Please design the coupling between two nested lifting screws. The inner one turns; the outer one must turn with it while sliding up 237 mm along it.

Zero is the shoulder at the inner screw's upper end. Above it stands a plain tip, 6 mm across and 14 mm long, with a 2 mm cross hole at 7 mm for a spring pin. The outer screw has an 11 mm round bore with two opposite keyways, 3 mm wide and 12.8 mm across both. At the end of that slide its lower end is 1 mm below zero, so all of the tip is still inside.

Torque reaches 2.3 N m at the drive's peak. The keyways are hard-anodised aluminium, greased, and see sliding at 20 mm/s under load. Inside the bore nothing can be reached for service. 200 a year.

The torque crosses on two small flanks, so the pressure there picks the material. Each lug touches its keyway over about 0.96 mm of height and the full 14 mm length, 13 mm². At a 5.8 mm radius, 2.3 N m gives 2,300 / (2 x 5.8) = 198 N a lug, or 15 MPa. That is high for a plastic that slides under load; phosphor bronze carries it and slides well on greased, hard-anodised aluminium.

The hub is 10.7 mm round and uses the tip's whole length. The lugs measure 12.5 mm across and 2.85 mm wide, so they slide freely with little backlash. Round reliefs beside them let a milling cutter finish the flanks down to the hub.

Outline and 6 mm bore are milled in one set-up, which keeps the lugs true to the screw. The 2 mm pin hole crosses at mid-length, square to the lugs, so it doesn't weaken them.

The model, in CadQuery:

```python
"""Driver 1. A bronze hub, pinned on the tip of screw 1; its lugs slide in the keyways of screw 2 and turn it."""

import cadquery as cq

SMALL_EDGE = 0.3
PIN_D = 2  # spring pins ISO 8752
SCREW_TIP_D = 6
SCREW_TIP_L = 14
BORE = {1: 11, 2: 19}  # here and below, 1 stands for screw 2, which slides on this driver, and 2 for the next screw out
KEYWAYS = {1: (12.8, 3), 2: (20.8, 4)}  # two along each bore, in which the driver's lugs slide: across both, width
BORE_PLAY, KEY_PLAY, LUG_RELIEF_R = 0.3, 0.15, {1: 1.75, 2: 2.75}


def driver_section(k):
    """What slides in that bore: a round with two lugs, relieved beside their flanks."""
    d, (across, width), r = BORE[k] - BORE_PLAY, KEYWAYS[k], LUG_RELIEF_R[k]
    return (
        cq.Sketch()
        .circle(d / 2)
        .rect(across - BORE_PLAY, width)
        .rarray(2 * d - BORE_PLAY, width - KEY_PLAY + 2 * r, 2, 2)
        .slot(d, 2 * r, mode="s")
        .reset()
        .clean()
    )


driver = (
    cq.Workplane("XY")
    .placeSketch(driver_section(1))
    .extrude(SCREW_TIP_L)
    .faces(">Z")
    .edges()
    .chamfer(SMALL_EDGE)
    .faces(">Z")
    .workplane()
    .hole(SCREW_TIP_D)
)
pin_hole = (
    cq.Workplane("XZ", origin=(0, 0, SCREW_TIP_L / 2))
    .circle(PIN_D / 2)
    .extrude(BORE[1], both=True)
)

result = driver.cut(pin_hole)
```
